Close the blind end of a worm's bore in a cast gear case, and hold the worm's bearing there. Datum: the case's machined side, on the worm's axis; depth counts inward.

The bore is 62 mm, with a 67.2 mm counterbore, 1.5 deep, for an O-ring. Four M8 threads lie on a radius of 40 mm, at 45° to the vertical. The machined face ends 52 mm below the axis and 50 mm behind it.

The bearing's outer ring, 62 mm across, has its back 9.75 mm deep. A shim ring 62 x 50, nominally 1 mm thick, lies on it and sets the play. The bearing's cage and the worm's end, also 9.75 deep, need 4 mm of free room.

The worm pushes outward with up to 17.5 kN when the drive gives its peak. Hot oil stands behind the joint. One per machine makes 300 a year.

Everything but the four screws is round, so this is a turned part, in C45 with drilled holes.

A spigot of 61.95 mm reaches 8.75 mm into the bore and presses on the shim. Its end is recessed to 50 mm, 3 mm deep. With the shim's own millimetre that gives cage and worm the 4 mm they need, while a 6 mm wide rim still backs the bearing's outer ring.

The flange is 98 mm across. That leaves 4.5 mm outside the 9 mm screw holes and stays inside the machined face, by 3 mm below and 1 mm behind. It also covers the O-ring's counterbore.

Its thickness follows from the thrust. The push acts at a radius of about 28 mm and the screws at 40, so 17.5 kN x 12 mm bends the flange round the spigot. At 10 mm thick that gives 65 MPa. Each screw takes 4.4 kN.

The model, in CadQuery:

```python
"""Arm worm cap. z = 0 is the case's machined side, on the worm's axis; z points outward, so the brief's depths are negative here."""

import cadquery as cq

CLEAR = {3: 3.4, 4: 4.5, 5: 5.5, 6: 6.6, 8: 9, 10: 11, 12: 13.5, 16: 18}
LEAD_IN = 1
SHIM = 1
TAPERS = {"30204": (20, 47, 15.25, 14, 12), "30206": (30, 62, 17.25, 16, 14), "32006": (30, 55, 17, 17, 13), "32008": (40, 68, 19, 19, 14.5),
          "32010": (50, 80, 20, 20, 15.5)}  # ISO 355: bore, outside, width, cone, cup
SPIGOT = 9.75
CAP_T = 10
CAP_D, CAP_CIRCLE, SCREW = 98, 40, 8

bore = TAPERS["30206"][1]
recess = 4 - SHIM

spigot = (
    cq.Workplane("XY", origin=(0, 0, SHIM - SPIGOT))
    .circle((bore - 0.05) / 2)
    .extrude(SPIGOT - SHIM)
    .faces("<Z")
    .chamfer(LEAD_IN)
)

cap = (
    cq.Workplane("XY")
    .circle(CAP_D / 2)
    .extrude(CAP_T)
    .edges("%CIRCLE")
    .chamfer(LEAD_IN)
    .union(spigot)
)

cap = (
    cap.faces("<Z")
    .workplane(origin=(0, 0, 0))
    .circle((bore - 12) / 2)
    .cutBlind(-recess)
    .faces("<Z")
    .edges(cq.selectors.RadiusNthSelector(0))
    .chamfer(recess / 4)
)

cap = (
    cap.faces(">Z")
    .workplane(origin=(0, 0, 0))
    .polarArray(CAP_CIRCLE, 45, 360, 4)
    .hole(CLEAR[SCREW])
)

result = cap
```
